We need 1,500 pipes a year to bring oil caught by a vacuum pump's mist cartridge back from the tank to the pump stage, where a 0.8 mm jet in the end cover limits the flow. Measured from the centre of the banjo eye on that cover, the tank's eye lies 48.9 mm toward the tank, 35 mm back and 93.2 mm up; the first eye can turn in the plane of the cover, the second in the upright plane along the shaft, and both take 6 mm tube from 9 to 16 mm off centre. The cover's plate lies 4.9 mm in front of the first eye's mid-plane, and a 13 mm screw head, centred 25.5 mm toward the tank and 1.7 mm below the datum, stands up through that plane; the oil is hot, and the pipe sees up to 1 bar across its wall.

This line has to climb from a port low on the cover to the tank without touching the cover screw between them. Copper tube, 6 mm with a 1 mm wall, is bent to shape and can be brazed into both eyes.

- **First leg.** It rises at 25° toward the tank. A level pipe would run into the screw head; this one passes over it with 2.8 mm to spare.
- **Second leg.** It goes straight up, still in the first eye's plane, 1.9 mm clear of the cover's plate.
- **Third leg.** It turns straight back into the tank's eye.

That takes one bend of 65° and one of 90°, both at 12 mm radius, or two tube diameters. The shortest straight end is 14 mm, twice what its socket takes.

The 4 mm bore has 25 times the area of the 0.8 mm jet, so the jet alone sets the flow.

The part in FreeCAD (millimetres):

```python
"""Return pipe."""

from math import cos, radians, sin, tan
import FreeCAD as App
import Part
from FreeCAD import Vector

X = Vector(1, 0, 0)


def polar(r, angle, about=(0, 0)):
    return about[0] + r * cos(radians(angle)), about[1] + r * sin(radians(angle))


GASKET_T = 1
AXIS_Z = 130
STAGE_Y = 158
STAGE_L = 90
END = STAGE_L / 2
TANK_FACE = -72
COVER_T = 14
CELL_PORT = polar(57, 252)
TANK_X = -136
TANK_Y = 89
DECK_Z = 166
PAD_X = TANK_FACE - GASKET_T - TANK_X
PAD_Y = STAGE_Y - TANK_Y
PIPE_D, PIPE_WALL, PIPE_BEND, PIPE_FALL, EYE_T, EYE_SOCKET, COPPER_T = 6, 1, 12, 25, 10, 9, 1.5
EYE_OFF = COPPER_T + EYE_T / 2
PIPE_PLANE = END + COVER_T + EYE_OFF
TANK_RETURN = Vector(PAD_X, PAD_Y + PIPE_PLANE + 35, DECK_Z + 3)

TANK = Vector(TANK_X, TANK_Y, 0)


def riser(y, x, z):
    """A line from the cell port out to x, then up to z."""
    port = Vector(CELL_PORT[0], y, AXIS_Z + CELL_PORT[1])
    return [port, Vector(x, y, port.z + (port.x - x) * tan(radians(PIPE_FALL))), Vector(x, y, z)]


RETURN_EYE = TANK + TANK_RETURN + X * EYE_OFF
RETURN_RUN = [*riser(STAGE_Y + PIPE_PLANE, RETURN_EYE.x, RETURN_EYE.z), RETURN_EYE]


def pipe_line(run):
    """A run without what the fittings take at its ends, about its first eye."""
    first, last = (a + (b - a).normalize() * EYE_SOCKET for a, b in (run[:2], run[:-3:-1]))
    return [point - run[0] for point in (first, *run[1:-1], last)]


def fillet_polyline(points, radius):
    """A wire through the points, with its corners rounded."""
    edges = []
    start = points[0]
    for before, corner, after in zip(points, points[1:], points[2:]):
        back = (before - corner).normalize()
        ahead = (after - corner).normalize()
        half = back.getAngle(ahead) / 2
        arc_start = corner + back * (radius / tan(half))
        arc_mid = corner + (back + ahead).normalize() * (radius / sin(half) - radius)
        arc_end = corner + ahead * (radius / tan(half))
        edges.append(Part.LineSegment(start, arc_start).toShape())
        edges.append(Part.Arc(arc_start, arc_mid, arc_end).toShape())
        start = arc_end
    edges.append(Part.LineSegment(start, points[-1]).toShape())
    return Part.Wire(edges)


line = pipe_line(RETURN_RUN)
path = fillet_polyline(line, PIPE_BEND)


def rod(radius):
    """A solid round bar along the path."""
    profile = Part.Wire([Part.makeCircle(radius, line[0], line[1] - line[0])])
    return path.makePipeShell([profile], True, False)


result = rod(PIPE_D / 2).cut(rod(PIPE_D / 2 - PIPE_WALL))
Part.show(result)
```
